This is the 603 mm long frame of a belt axis, 60 wide. Heights run from its base, widths from its centre line.
- Ball rail inside, 15 x 13 and 597 long, underside at 7, ten M5 threads from below at 60 pitch. Its block is 34 wide.
- The slide's neck, 24.8 wide, leaves through the top.
- A belt tensioner, ±23.8 wide from 34.6 to 44.6, is drawn through from one end and must not drop on the way. Its top, 25.4 wide, reaches up through the opening to 57.
- A 37 x 0.1 steel strip covers the opening, underside at 59, over two magnetic strips 3 x 1.2 at ±16.
- End castings: M5 at ±24.5, heights 13.7 and 52.3; 3 mm dowels at ±14, height 3.8.
- Foot clamps hook 3 deep into both sides from 3.5 to 7.3.
- 4 mm switches sit in the top at ±24.6.

The slide brings 1,800 N, 29.1 N m, or 600 N sideways at height 72, which is 39 N m at the rail's underside. Dry indoor use; 6,000 a year.

One section serves the whole length, so this is an extrusion in 6063-T6, sawn, drilled and anodised.

The top slot is 26 wide and leaves 0.6 mm on each side of the neck and 0.3 mm on each side of the tensioner's top. The lower end-screw channels open inward through 2.4 mm slits, so the section has no closed hollow and needs no mandrel in the die. Their 4.2 mm core is M5 tapping size. The upper corners are solid and are drilled.

The 7 mm floor takes 4 mm deep counterbores and keeps 3 mm under the rail's screw heads. The side load bends it with 19.5 N m on each side of the rail; if only 50 mm of its length shares this, the stress is 48 MPa, well under the alloy's yield of 170 MPa. One 1.5 mm high edge aligns the rail; the other side has 0.5 mm of play.

The side walls are 5.5 mm, 2.5 mm behind the upper grooves, and thicker at the corners for the screws. Two ledges lie 0.25 mm under the tensioner and carry it during assembly. The lips are 4 mm thick at the slot and deepen by 1.5 mm toward the walls. The open slot costs torsional stiffness, which the bed under the clamps must supply.

The part in CadQuery (millimetres):

```python
"""Profile."""

import cadquery as cq

length, width, height = 603, 60, 59.5
floor_t, wall_y, port_wall_y = 7, 24.5, 19.5
slot_w, lip_z, lip_haunch = 26, 55, 1.5
ledge_y, ledge_t, ledge_gap = 21, 2, 0.25
port_y, port_low, port_high = 24.5, 13.7, 52.3
port_core, port_slit, port_thread = 4.2, 2.4, 15
groove_depth, low_groove, high_groove, top_groove = 3, (3.5, 7.3), (35.3, 40.3), (22.6, 26.6)
sensor_depth = 3.7  # for 4 mm C-slot switches
scribe_z = (11.7, 46.7)
dowel_y, dowel_z = 14, 3.8
magnet_y = 16
magnet_w = 3
magnet_floor = 57.65
ports = [(s * port_y, z) for z in (port_low, port_high) for s in (-1, 1)]
rail_w = 15
rail_pitch = 60
rail_screws = 10
belt_z = 45.8
strip_w, strip_z = 37, 59
rail_seat = 4
fork_gap = 16.4
fork_arm = 3
fork_out = fork_gap / 2 + fork_arm


def span(u0, u1, v0, v1):
    """A full-length bar with a rectangular section between limits."""
    return (
        cq.Workplane("YZ")
        .moveTo((u0 + u1) / 2, (v0 + v1) / 2)
        .rect(abs(u1 - u0), abs(v1 - v0))
        .extrude(length)
    )


def outline(points):
    """A full-length bar with a polygonal section through points."""
    return cq.Workplane("YZ").polyline(points).close().extrude(length)


def both_sides(half):
    """A half outline that starts and ends beside the vertical axis, with its mirror image."""
    return half + [(-u, v) for u, v in half[::-1]]


side, datum = width / 2, rail_w / 2 + 0.5

cavity = outline(both_sides([
    (datum, floor_t), (datum, floor_t + 1.5), (datum + 2.5, floor_t + 1.5), (datum + 4, floor_t), (port_wall_y, floor_t),
    (port_wall_y, port_low + 3.5), (port_wall_y + 2, port_low + 5.3), (wall_y, port_low + 5.3), (wall_y, port_high - 5.3),
    (port_wall_y + 2, port_high - 5.3), (port_wall_y, port_high - 3.5), (port_wall_y, lip_z - lip_haunch), (slot_w / 2, lip_z),
    (slot_w / 2, strip_z), (strip_w / 2 + 0.5, strip_z), (strip_w / 2 + 0.5, height + 1),
]))
cavity = (
    cavity.edges("|X")
    .filter(lambda e: port_wall_y - 0.1 < abs(e.Center().y) < wall_y + 0.1 and floor_t - 0.1 < e.Center().z < lip_z + 0.1)
    .fillet(1)
)

profile = (
    cq.Workplane("XY")
    .box(length, width, height, centered=(False, True, False))
    .edges("|X").fillet(1)
    .cut(cavity)
    .union(span(-datum, -rail_w / 2, floor_t, floor_t + 1.5))  # the rail is set against this edge
)

for s in (-1, 1):  # ledges that carry the belt tensioner while it is drawn through
    top = belt_z - fork_out - ledge_gap
    profile = profile.union(span(s * ledge_y, s * (wall_y + 1), top - ledge_t, top).edges("|X").fillet(0.6))

for y in (-port_y, port_y):  # open screw channels below; the upper corners carry the lips and stay solid
    profile = profile.cut(cq.Workplane("YZ").moveTo(y, port_low).circle(port_core / 2).extrude(length))
    profile = profile.cut(span(y, y * 0.7, port_low - port_slit / 2, port_low + port_slit / 2))

back = side - groove_depth
(a, b), (c, d), (e, f) = low_groove, high_groove, top_groove
grooves = [
    [(side, a), (side - 1.3, a), (side - 2, a - 0.8), (back, a - 0.8), (back, b), (side, b)],
    [(side, c), (side - 1.3, c), (side - 2, c - 0.8), (back, c - 0.8), (back, d - 2), (side, d)],
    [(e, height), (e, height - 1), (e - 0.6, height - 1.5), (e - 0.6, height - sensor_depth),
     (f + 0.6, height - sensor_depth), (f + 0.6, height - 1.5), (f, height - 1), (f, height)],
    *([(side, z - 0.4), (side - 0.3, z), (side, z + 0.4)] for z in scribe_z),
]
for s in (-1, 1):
    for groove in grooves:
        profile = profile.cut(outline([(s * y, z) for y, z in groove]))
    profile = profile.cut(span(s * magnet_y - magnet_w / 2 - 0.2, s * magnet_y + magnet_w / 2 + 0.2, magnet_floor, strip_z))

# rail screws, with their heads let into the underside
profile = (
    profile.faces("<Z").workplane(origin=(length / 2, 0, 0))
    .rarray(rail_pitch, 1, rail_screws, 1)
    .cboreHole(5.5, 9.5, rail_seat, floor_t)
)

# M5 threads and reamed dowel holes in both ends
for end in ("<X", ">X"):
    profile = (
        profile.faces(end).workplane(origin=(0, 0, 0))
        .pushPoints([(-port_y, port_high), (port_y, port_high)])
        .hole(port_core, port_thread + 2.5 * 0.8)
        .pushPoints(ports)
        .hole(5, port_thread)
        .pushPoints([(-dowel_y, dowel_z), (dowel_y, dowel_z)])
        .cskHole(2.98, 2.98 + 2 * 0.3, 90, 6)
    )

result = profile
```
